Eight supports carry the deck of a low cart for 150 kg. This is the tall kind, which stands directly on the base plate.

- Below: an 8 mm aluminium plate with a 6.6 mm hole. An M6 x 20 screw comes up through it.
- Above: the flat underside of a deck stiffener, 150.5 mm over the plate's top, with a rubber pad 20 mm across and 2 mm thick between them. The deck lifts off for service, so nothing joins it to the support.
- Load: up to 750 N straight down, when a full crate rests its edge over two supports.
- Dry, indoors.
- 1,200 a year.

The gap less the pad fixes the length at 148.5 mm. Strength does not decide the diameter: 750 N on a 20 mm bar is 2.4 MPa. I take 20 mm because it backs the pad to within 0.5 mm of its edge, where the chamfer begins, and gives the post a broad foot, so a single screw holds it upright.

Aluminium bar keeps the posts light. At 1,200 a year a lathe cuts each one to length, faces both ends square and taps it in one run, and the bar's own surface can stay as the outside.

The foot has an M6 thread 16 mm deep. The screw goes 12 mm into it, twice its diameter, which suits a thread in aluminium, and does not reach the bottom. The top is plain for the glued pad. Both rims have a 0.5 mm chamfer, so no burr lifts the post off the plate.

CAD program (build123d, mm):

```python
"""Long post."""

import math
from itertools import pairwise
from build123d import *

HEIGHT = 210
SKIRT = 32  # the base plate's underside above the floor
SHEET = 1.5
RIB_H = 18
BASE_T = 8
FLOOR = SKIRT + BASE_T  # the base plate's top
POST_D = 20
POST_THREAD = 16
POST_PAD = 2
POST_TOP = HEIGHT - SHEET - RIB_H - POST_PAD
LONG_POST_L = POST_TOP - FLOOR
PITCH = {3: 0.5, 4: 0.7, 5: 0.8, 6: 1}
LEAD_IN = 0.5
EDGE_BREAK = 0.3
UP = (Align.CENTER, Align.CENTER, Align.MIN)


def outline(points):
    """A polygon that faces +z, whichever way its points run."""
    turning = sum(a[0] * b[1] - b[0] * a[1] for a, b in pairwise([*points, points[0]]))
    with BuildSketch() as flat:
        Polygon(*(points if turning > 0 else points[::-1]), align=None)
    return flat.sketch


def tapped_hole(d, depth):
    """A blind thread from z = 0 downward, with its countersink, the drill's run-on and its point."""
    core, floor = (d - PITCH[d]) / 2, depth + 3 * PITCH[d]
    with BuildPart() as hole:
        with BuildSketch(Plane.XZ):
            add(outline([(0, 0), (d / 2 + EDGE_BREAK, 0), (d / 2, -EDGE_BREAK), (d / 2, -depth), (core, -depth), (core, -floor), (0, -floor - core * math.tan(math.radians(31)))]))
        revolve(axis=Axis.Z)
    return hole.part


length = LONG_POST_L

with BuildPart() as post:
    Cylinder(POST_D / 2, length, align=UP)
    chamfer(post.edges().filter_by(GeomType.CIRCLE), LEAD_IN)
    with Locations(Rot(180, 0, 0)):
        add(tapped_hole(6, POST_THREAD), mode=Mode.SUBTRACT)

result = post.part
```
